A steering pinion slides onto a gearbox's splined shaft and must be kept there by one screw in the shaft's end. This piece goes between screw and pinion.

- The pinion has a recess in its end face, 36 mm across and 4 mm deep. Its splined hole is 22.1 mm across at the bottom of the recess.
- The shaft ends 0.5 mm below the recess's floor and has an M8 thread.
- The clamping force must press the pinion against the shaft's shoulder, not be lost on the shaft's end.
- The vehicle's chassis lies 13 mm from the recess's floor, and the pinion travels along it, so nothing may come near it.
- The steering reverses all day under load, in dust and some moisture.
- One per module, 200 a year.

The piece has to bridge the splined hole and bear on the pinion alone. At 34 mm across it drops into the 36 mm recess and rests on a ring about 5.5 mm wide round the hole. The shaft stops 0.5 mm short, so all the screw's force goes into the pinion.

The chassis sets the screw's form. A cap screw's head, 8 mm high on this washer, would reach past the 13 mm available. A countersunk one ends flush, so the whole stack stands 6 mm above the recess's floor and stays 7 mm off the chassis.

The 90° seat is 17.9 mm wide and 4.5 mm deep. A thickness of 6 mm leaves 1.5 mm of plain 9 mm hole beneath it. It is turned from C45 bar, parted off, faced and blackened.

CAD program (FreeCAD, mm):

```python
"""Pinion washer. Its countersunk face, toward the chassis, is on z = 0; the face at z = 6 lies on the recess's floor."""

import math
import FreeCAD as App
import Part
from FreeCAD import Vector

CLEARANCE = {3: 3.4, 5: 5.5, 6: 6.6, 8: 9, 10: 11}
SUNK_HEAD = 2.24  # ISO 10642 head, in diameters
EDGE = 0.5
END_WASHER = 34
END_WASHER_T = 6


def profile(origin, *corners):
    """The (radius, z) points of a turned section, from its corners (diameter, station, chamfer if any)."""
    sharp, points = [(c[0] / 2, c[1] - origin) for c in corners], []
    for k, (corner, p) in enumerate(zip(corners, sharp)):
        if len(corner) == 2:
            points.append(p)
            continue
        for q in (sharp[k - 1], sharp[(k + 1) % len(sharp)]):
            share = corner[2] / math.dist(p, q)
            points.append((p[0] + share * (q[0] - p[0]), p[1] + share * (q[1] - p[1])))
    return points


def section(points):
    corners = [Vector(r, 0, z) for r, z in points]
    return Part.Face(Part.makePolygon(corners + corners[:1]))


PINION_WASHER = profile(0, (8 * SUNK_HEAD, 0), (END_WASHER, 0, EDGE), (END_WASHER, END_WASHER_T, EDGE), (CLEARANCE[8], END_WASHER_T),
                        (CLEARANCE[8], (8 * SUNK_HEAD - CLEARANCE[8]) / 2))

result = section(PINION_WASHER).revolve(Vector(0, 0, 0), Vector(0, 0, 1), 360)
Part.show(result)
```
